- Hook on the end of a small hand-spun rotor in a toy. It leads as the rotor turns and pushes what it meets.
- Datum: the end face of the rotor's 10 x 10 mm beam (x = 0), with x pointing outward. The rotation axis is at x = -15, and the hook leads toward -y.
- The beam's end has a 7.8 mm round socket, 9.8 mm deep. Children fit the hook there and remove it by hand, and it should pop out under a hard knock.
- It catches a kit axle that stands parallel to the rotation axis, 7.6 mm over its ribs, centred near x = 10, y = -19.5. Push there: up to 4 N along y.
- Everything stays within 42 mm of the rotation axis.
- Children of eight and up: no sharp points or edges.
- 50,000 of this hand a year.

The axle to be caught sets the shape. The notch has a radius of 4.1 mm, which gives the 7.6 mm axle 0.6 mm of room, and the back sweeps round it to stay about 38 mm from the rotation axis.

At the root 4 N × 10 mm = 40 N mm bends the stud, about 3 MPa across its 1.2 mm ribs. ABS is therefore strong enough, and the 4.9 mm stud, which grips by four ribs, is meant to pull out in a hard knock; that needs a trial.

A solid hook 9.6 mm thick would sink and cool slowly. I core it from one side, with a 1.4 mm floor, which thins to about 1 mm near the stud, and walls of about 1 mm round the notch. All of it then draws in a two-plate mould. For children's hands the back is crowned with 0.7 mm edges, the notch's lips are rounded to 0.4 mm and the tip is blunt. Toward the stud the hook thins to 8.4 mm.

The model, in build123d:

```python
"""Left hook."""

import functools
import math
from build123d import *

GRID = 10  # hole pitch and beam section
HALF = GRID / 2
BORE = 7.8  # the kit's round hole
WALL = 1
ROUND_DRAFT = 0.75
POCKET_DRAFT = 1
POCKET_SLOPE = math.tan(math.radians(POCKET_DRAFT))
LEAD = 0.3  # lead-in chamfer
EDGE = 0.2  # edge radius
GRIP = 0.05  # interference over the four ribs of every peg and stud; the hole's thin wall is their spring, and lets go at about 25 N
SLIP = 0.05  # clearance of the faces that only guide them
STUD_L, STUD_CAP, STUD_RIB = 4.9, 1.3, 1.2
HOOK_T = 9.6
HOOK_ROOT_T, HOOK_NECK = 8.4, 8  # both faces fall toward the root over this length
HOOK_FLOOR = 1.4
HOOK_EDGE, HOOK_ROOT_R = 0.7, 3.8
LIP_R = 0.4  # edges of the notch's two lips
HOOK_BACK = [(-2, 5.6, 0.4), (3, 3.4, 0.4), (7, 0.5, 0.4), (11.5, -4.3, 0.5), (15.2, -10.2, 0.5),
             (17, -17, 0.6), (16.1, -21.3, 0.6), (13.6, -24, 0.3), (9.5, -25, 0.2)]  # x, y, crown
THROAT, THROAT_R = (-2, -13.3), 8.6  # hollow of the inner side
NOTCH, NOTCH_R = (10, -19.5), 4.1  # takes a cross axle
JAW = [(5.5, -15.2), NOTCH, (10.8, -24.5), (14, -27)]  # the notch's opening, and the blunted tip
HOOK_POCKET = [(2, 2.9), (9.2, -4.7), (14.6, -17.5)]  # pocket's back wall


def facing(origin, normal, x_dir=None):
    """The place of a feature on a face with that outward normal."""
    return Plane(origin=origin, x_dir=x_dir, z_dir=normal).location


def turned(points):
    """A solid of revolution about z, from its (radius, height) outline."""
    with BuildPart() as solid:
        with BuildSketch(Plane.XZ):
            Polygon(*points, align=None)
        revolve(axis=Axis.Z)
    return solid.part


def hole_radius(depth):
    """A kit hole is narrowest at half a beam's depth; studs and pegs have the same taper."""
    return BORE / 2 + (HALF - depth) * math.tan(math.radians(ROUND_DRAFT))


def plug_side(start, end, fit):
    """The (radius, height) outline of a stud or peg up to its lead-in; fit is what it has more than the hole."""
    tip = hole_radius(end) + fit / 2
    return [(hole_radius(start) + fit / 2, start), (tip, end - LEAD), (tip - LEAD, end)]


def drafted(start, end, half_width):
    """An outline from start to end along y that is longest at x = 0 and drafted toward both sides."""
    lean = half_width * POCKET_SLOPE
    return [(0, start), (half_width, start + lean), (half_width, end - lean), (0, end), (-half_width, end - lean), (-half_width, start + lean)]


@functools.cache
def stud():
    """The kit's stud on z = 0: four ribs that grip, under a round cap that guides. Its mould opens along x."""
    cap = STUD_L - STUD_CAP
    ribs = [(hole_radius(z) + GRIP / 2, z) for z in (-WALL, cap - LEAD)]
    with BuildPart() as plug:
        with BuildSketch(Plane.XY.offset(-EDGE)):
            Polygon(*drafted(-STUD_RIB / 2, STUD_RIB / 2, HALF), align=None)
            Rectangle(STUD_RIB, GRID)
        extrude(amount=STUD_L)
        with BuildSketch(Plane.XZ):
            Polygon(*drafted(cap, STUD_L, HALF), align=None)
        extrude(amount=HALF, both=True)
        add(turned([(0, -WALL), *ribs, *plug_side(cap - SLIP, STUD_L, -SLIP), (0, STUD_L + WALL)]), mode=Mode.INTERSECT)
    return plug.part


def stud_on(seat, outward):
    """Adds a stud to the piece being built, whose mould opens along z."""
    with Locations(facing(seat, outward, (0, 0, 1))):
        add(stud())


def hook_back(z):
    """The hook's back at height z, crowned and with round edges, closed on the inner side."""
    into_edge = max(abs(z) - HOOK_T / 2 + HOOK_EDGE, 0)
    edge = HOOK_EDGE - math.sqrt(max(HOOK_EDGE ** 2 - into_edge ** 2, 0))
    points = []
    for k, (x, y, crown) in enumerate(HOOK_BACK):
        before, after = HOOK_BACK[max(k - 1, 0)], HOOK_BACK[min(k + 1, len(HOOK_BACK) - 1)]
        inward = Vector(after[1] - before[1], before[0] - after[0]).normalized()
        points.append(Vector(x, y) + inward * (crown * (2 * z / HOOK_T) ** 2 + edge))
    with BuildSketch(Plane.XY.offset(z)) as section:
        with BuildLine():
            Spline(*points)
            Polyline(points[-1], (-HALF, HOOK_BACK[-1][1]), (-HALF, HOOK_BACK[0][1]), points[0])
        make_face()
    return section.sketch


@functools.cache
def make_left_hook():
    """A crowned hook on a stud, cored from above."""
    top, far = HOOK_T / 2, 3 * GRID
    with BuildPart() as inner_side:
        with BuildSketch():
            Polygon((0, GRID), (0, THROAT[1]), *JAW, (far, JAW[-1][1]), (far, GRID), align=None)
            with Locations(Location(THROAT, 180)):
                Circle(THROAT_R, mode=Mode.SUBTRACT)
            with Locations(Location(NOTCH, 225)):
                Circle(NOTCH_R, mode=Mode.SUBTRACT)
        extrude(amount=top, taper=POCKET_DRAFT)
        fillet([e for e in inner_side.edges() if WALL < e.center().X < far / 2 and WALL < e.center().Z < top - WALL
                and e.center().Y > JAW[-1][1] + WALL], LIP_R)
        fillet([e for e in inner_side.edges().group_by(Axis.Z)[-1] if WALL < e.center().X < far / 2 and e.center().Y < 0], EDGE)
        mirror(about=Plane.XY)
    with BuildPart() as room:
        with BuildSketch(Plane.XY.offset(HALF)) as bay:
            with BuildLine():
                ThreePointArc(*HOOK_POCKET)
                Polyline(HOOK_POCKET[-1], (HOOK_POCKET[0][0], HOOK_POCKET[-1][1]), HOOK_POCKET[0])
            make_face()
            with Locations(Location(THROAT, 180)):
                Circle(THROAT_R + WALL, mode=Mode.SUBTRACT)
            with Locations(Location(NOTCH, 225)):
                Circle(NOTCH_R + WALL, mode=Mode.SUBTRACT)
            fillet(bay.vertices(), WALL / 2)
        extrude(amount=GRID, dir=(0, 0, -1), taper=POCKET_DRAFT)
        with BuildSketch(Plane.YZ):  # the floor follows the round root
            with Locations((HALF - WALL, HOOK_FLOOR - top)):
                RectangleRounded(far, far, HOOK_ROOT_R - WALL, align=(Align.MAX, Align.MIN))
        extrude(amount=far, both=True, mode=Mode.INTERSECT)
    with BuildPart() as hook:
        loft([hook_back(z) for z in (HOOK_EDGE - top, 0, top - HOOK_EDGE)])
        for side in (1, -1):
            loft([hook_back(side * (top - share * HOOK_EDGE)) for share in (1, 0.3, 0)])
        add(inner_side.part, mode=Mode.INTERSECT)
        with BuildSketch(Plane.YZ):  # the root is round on its outer side
            with Locations((HALF, 0)):
                RectangleRounded(2 * far, HOOK_T, HOOK_ROOT_R, align=(Align.MAX, Align.CENTER))
        extrude(amount=far, both=True, mode=Mode.INTERSECT)
        with BuildSketch(Plane.XZ):  # the neck
            Polygon((0, HOOK_ROOT_T / 2), (2 * HOOK_NECK, HOOK_T - HOOK_ROOT_T / 2), (0, HOOK_T), align=None)
            mirror(about=Plane.XZ)
        extrude(amount=far, both=True, mode=Mode.SUBTRACT)
        add(room.part, mode=Mode.SUBTRACT)
        stud_on((0, 0, 0), (-1, 0, 0))
    return hook.part


result = make_left_hook()
```
